The gripper of a towing robot pitches on a cross pin so that it can follow uneven floors. This part is the pivot's sleeve, fixed in the gripper's frame.

- Pin: 12 mm, held in two cheeks 62 mm apart inside.
- The sleeve houses a dry flanged bush at each end: 14 mm outside, 12 mm long, with a 1 mm flange that bears on the cheek.
- About 1 mm of total end play is wanted.
- The gripper's frame is two parallel steel plates, 4 mm thick and 56 mm over their outsides. The sleeve joins them.
- Loads: 310 N in any level direction and 100 N down, both 37 mm beyond the pin.
- Motion: about 6° at every sill, at most 15° each way.
- One per robot, 100 a year.

The length follows from the gap: 62 mm less two 1 mm flanges and 1 mm of play is 59 mm. That also leaves the sleeve 1.5 mm proud of each frame plate, and the plates 3 mm from the cheeks. There is no room for a weld out there: a 3 mm fillet would run 1.5 mm past the sleeve's end and touch the cheek. So the sleeve is welded on the plates' inner faces, where 48 mm of it lies free, with a 3 mm fillet about 20 mm long above and below at each plate.

It is turned from S235 bar, which welds readily to the plates. The outside is 22 mm, so the wall over the 14 mm bore is 4 mm. Welding still draws the bore a little, so it is reamed afterwards, and both bushes then press in on one line. A 0.5 mm chamfer at each mouth leads them in.

The load hardly counts. A side pull of 310 N at 37 mm makes 11 N m, or about 240 N at each bush, and the pressure on 12 x 12 mm is under 3 MPa. The same pull straight back puts only 155 N on each.

The part in CadQuery (millimetres):

```python
"""Carrier boss."""

import cadquery as cq

BUSH = {10: (12, 18, 1, 5), 12: (14, 20, 1, 12), 16: (18, 24, 1, 16), 20: (23, 30, 1.5, 15)}  # ISO 3547 by bore: seat, flange, its thickness, length
END_PLAY = 1
LEAD_IN = 0.5
PITCH_PIN_D = 12
PITCH_BOSS_D = 22
ROCKER_W = 68
ROCKER_T = 3
SHORT_BOSS = ROCKER_W - 2 * ROCKER_T - 2 * BUSH[PITCH_PIN_D][2] - END_PLAY
d = PITCH_BOSS_D
bore = BUSH[PITCH_PIN_D][0]
length = SHORT_BOSS

sleeve = (
    cq.Workplane("XY")
    .cylinder(length, d / 2)
    .faces(">Z")
    .workplane()
    .hole(bore)
    .edges("%CIRCLE")
    .chamfer(LEAD_IN)
)

result = sleeve
```
